Service doors in a vehicle's side wall close flush and must keep out dust and splashes. Behind each opening a part is needed that the seal sits on and the latch pulls against.

Datum: the middle of the opening and the wall's outer face.
- The opening is 540 x 240 mm with 8 mm corner radii.
- A spacer ring behind the wall, 568 x 268 mm outside and as wide as the opening inside, ends 10 mm behind the datum face. The part is fixed to it.
- The seal is 11 mm wide; its middle runs 9 mm inside the opening's edge. It pushes with 60 N a metre.
- The latch axis lies 230 mm to the left. Its cam reaches 38 mm to the left when shut and 9 mm when open, and grips 13.1 mm behind the datum face. Its nut is 28 mm across corners.
- As much of the opening as possible stays free for hands.

Yearly need: 84.

A flat ring does both jobs: its front carries the seal, and its back is what the latch cam grips. The spacer ends 10 mm deep and the cam grips at 13.1 mm, so the ring is 3 mm thick.

The seal's far edge lies 9 + 5.5 = 14.5 mm inside the opening, so the ring reaches in by 15 mm and no further. That leaves a clear opening of 510 x 210 mm. The latch nut passes its inner edge with 11 mm to spare. The shut cam overlaps the ring by 13 mm, and the open cam swings clear of it.

Outside, the ring measures 576 x 276 mm. It stands 4 mm beyond the spacer all round, which gives a ledge for a fillet weld. The seal's load is under 100 N in all, so mild steel S235 is enough. It is laser cut in one piece, so there are no corner joints for water to pass, and is painted with the frame.

The laser leaves sharp edges, just where hands reach through, and they would cut them. All the ring's edges are therefore broken by 0.3 mm with a hand beveller before it is welded in. The seal still ends 0.2 mm short of the bevel, the shut cam keeps 12.7 mm of flat to grip, and the weld 3.7 mm of flat ledge.

CAD program (OpenSCAD, mm):

```openscad
// Door frame. The origin is the middle of its back face, 13 mm behind the wall's outer face; z runs outward.

$fn = 96;

DOOR_W = 540;
DOOR_H = 240;
DOOR_GAP = 2;
DOOR_R = 6;
FRAME_LAP = 18;
FRAME_IN = 15;
FRAME_T = 3;
EDGE_BREAK = 0.3; // dressed with a hand beveller after cutting, as hands reach through

eps = 0.01;

// Hulls its children, set at the corner centres of a rounded rectangle.
module hull_corners(w, h, r) {
    hull()
        for (x = [-1, 1], y = [-1, 1])
            translate([x * (w / 2 - r), y * (h / 2 - r), 0])
                children();
}

// A rounded plate with its top and bottom edges chamfered.
module plate(w, h, r, thickness, edge) {
    hull_corners(w, h, r) {
        cylinder(h = thickness, r = r - edge);
        translate([0, 0, edge])
            cylinder(h = thickness - 2 * edge, r = r);
    }
}

// Cuts a rounded opening, flared at both ends to chamfer its edges.
module opening(w, h, r, thickness, edge) {
    flare = edge + eps;

    hull_corners(w, h, r)
        translate([0, 0, -eps])
            cylinder(h = thickness + 2 * eps, r = r);
    hull_corners(w, h, r)
        translate([0, 0, -eps])
            cylinder(h = flare, r1 = r + flare, r2 = r);
    hull_corners(w, h, r)
        translate([0, 0, thickness - edge])
            cylinder(h = flare, r1 = r, r2 = r + flare);
}

// Laps the wall round a door's opening, and reaches into it.
module door_ring(lap, reach, thickness, edge) {
    difference() {
        plate(DOOR_W + 2 * lap, DOOR_H + 2 * lap, DOOR_R, thickness, edge);
        opening(DOOR_W - 2 * reach, DOOR_H - 2 * reach, DOOR_R + DOOR_GAP, thickness, edge);
    }
}

door_ring(FRAME_LAP, FRAME_IN, FRAME_T, EDGE_BREAK);
```
